A track belt runs close to module clamps, and a tall clamp could catch its edge. This part hangs outside the belt and makes such a clamp slide off.

Datum: x from mid-length, h from the wheel axles, depth from the aluminium carrier plate that it lies against.
- Glass at h −97.5; clamps up to 12 mm high must pass underneath.
- The belt's edge is 6 mm behind the plate's outer face, its lower back at h −77.5. The plate ends at h −64.
- M5 screws, in 5.5 mm holes of the plate: x ±51.5, ±154.5 at h −45.
- M8 fixings on spacers 16 across and 6 long, with 8.4 mm bores and plate holes: x 0, ±103 at h −45, and (±167, −18).
- Washers 16 across at x ±206, h −45 stay free.
- Side push of 350 N at the lower edge. Sun to 60 °C, water.
- 240 a year.

It has to slide along metal without scoring it or rusting, so I choose acetal. It must be a UV-stabilised grade, usually black, because natural acetal chalks and turns brittle in the sun. A flat 6 mm sheet, laser-cut, is enough for all but the ends, which are then milled.

The lower edge is at h −82. That hides the belt's back by 4.5 mm and leaves 15.5 mm over the glass, so a 12 mm clamp passes. Below the carrier plate 18 mm stands free, except at the ends. A push of 350 N there, spread over 60 mm of length, bends it to about 18 N/mm², well under acetal's strength of some 60.

Plastic creeps under a tight nut. The M8 nuts therefore clamp on the spacers, which pass through 16.8 mm holes, and only the four M5 screws and a light M4 screw at each end hold the sheet itself. Over 40 K the sheet outgrows the aluminium by 0.54 mm at the outer screws. Holes of 6 mm, with the play in the plate, allow 0.75 mm.

The ends slope inward and clear the outer washers by about 8 mm.

Ends square across the sheet would fend off only a clamp that comes from the side. One over 15.5 mm high that stands up to 12 mm outside the belt's edge would meet them head-on as the robot drives, and catch. The skirt's ends are therefore bevelled on the outer face, through their full 6 mm over 16 mm, from a thin edge at x ±192. The bevel runs straight up the whole end and takes the rounding of the lower corner away, so that a clamp just over 15.5 mm high meets it too.

That bevel alone would start 6 mm outside the belt's edge. I therefore ask the carrier plate's designer to bring the 4 mm plate down to h −82 at both ends, from x ±150 to its tips at ±232, before either part is cut. There it stands 2 mm off the belt, backs the skirt and meets the clamp first. Its tips need a bevel on the outer face, 3 mm deep over 9 mm, from the lower edge up to h −55 or higher. Their lower corners stay square in side view, and the 1 mm edge that is left is rounded. The plate also needs an M4 thread at x ±170, h −73. The model's plate has none of this yet: it still ends at h −64, so the end screws have nothing to hold in, and a clamp less than 6 mm outside the belt's edge can still catch on the skirt's thin edge.

An M4 x 6 button screw in that thread keeps each end of the skirt from lifting. It is set with threadlocker and turned only until its head touches, so that the sheet can still slide. Its head sits in a counterbore 9.2 mm wide and 3 mm deep over a 5.5 mm hole, which leaves 0.75 mm for the 0.6 mm that the sheet grows there. A push of 350 N on the plate's lower corner, spreading at 45°, bends the full plate to 3 × 350 / 4² = 66 N/mm², well under the 160 or so at which such aluminium yields. Only the thinned tip may bend a little.

The plate's edge may mark a clamp, and one that stands within 3 mm of the belt's edge can still catch on the tip. Try the lead-in on a real clamp before the batch is cut.

CAD program (CadQuery, mm):

```python
"""Side skirt."""

import cadquery as cq

CLEAR = {3: 3.2, 4: 4.5, 5: 5.5, 6: 6.6, 8: 8.4}
WHEEL_D = 151
BELT_TOOTH = 2.5
TRACK_Y = 315
IDLER_SPREAD = 28
ROLLER_D = 56
ROLLER_L = 96
ROLLER_PITCH = 103
ROLLER_H = ROLLER_D / 2 + BELT_TOOTH - WHEEL_D / 2
ROLLERS = [(k * ROLLER_PITCH, ROLLER_H) for k in range(-2, 3)]
SKIRT_SCREWS = [(k * ROLLER_PITCH, ROLLER_H) for k in (-1.5, -0.5, 0.5, 1.5)]
SKIRT_EARS = [(-167, -18), (167, -18)]
SKIRT_T = 6
SKIRT_TIP, SKIRT_BEVEL = 192, 16  # the thin edge of each end, and the length over which it grows to full thickness
SKIRT_END_SCREWS = [(-170, -73), (170, -73)]  # M4, into the carrier plate's lowered ends
RAIL_Y = 236
BOOM_SQ = 40


def both_sides(half):
    """A half outline and its mirror image in x."""
    return [*half, *[(-x, y) for x, y in half[::-1]]]


ROLLER_Z = TRACK_Y - ROLLER_L / 2 - RAIL_Y
SPACERS = {"long": (16, 12.2, ROLLER_Z), "eye": (16, CLEAR[8], SKIRT_T), "idler": (26, 20.2, IDLER_SPREAD - 12), "boom": (10, CLEAR[6], BOOM_SQ - 0.3)}  # outside, bore, length

# reaches past the belt's edge and fends off the panel clamps
skirt = (
    cq.Workplane("XY")
    .polyline(both_sides([(197, -82), (181, 2), (168, 2), (124, -30)]))
    .close()
    .extrude(SKIRT_T)
    .edges("|Z")
    .fillet(4)
    .faces(">Z")
    .workplane(origin=(0, 0, 0))
    .pushPoints([*ROLLERS[1:-1], *SKIRT_EARS])  # the M8 nuts clamp through spacers, not through the plastic
    .circle(SPACERS["eye"][0] / 2 + 0.4)
    .cutThruAll()
    .pushPoints(SKIRT_SCREWS)
    .circle(3)
    .cutThruAll()
)

run = SKIRT_BEVEL / SKIRT_T
for s in (-1, 1):  # bevels the outer face at both ends, so that a clamp met head-on slides off
    bevel = (
        cq.Workplane("XZ")
        .polyline([(s * x, z) for x, z in ((SKIRT_TIP + run, -1), (SKIRT_TIP + 20, -1), (SKIRT_TIP + 20, SKIRT_T + 1), (SKIRT_TIP - SKIRT_BEVEL - run, SKIRT_T + 1))])
        .close()
        .extrude(100, both=True)
    )
    skirt = skirt.cut(bevel)

skirt = (
    skirt.faces(">Z")
    .workplane(origin=(0, 0, 0))
    .pushPoints(SKIRT_END_SCREWS)  # wide enough for the sheet to grow past the screws
    .cboreHole(CLEAR[5], 2 * 4.6, 3)
)

result = skirt
```
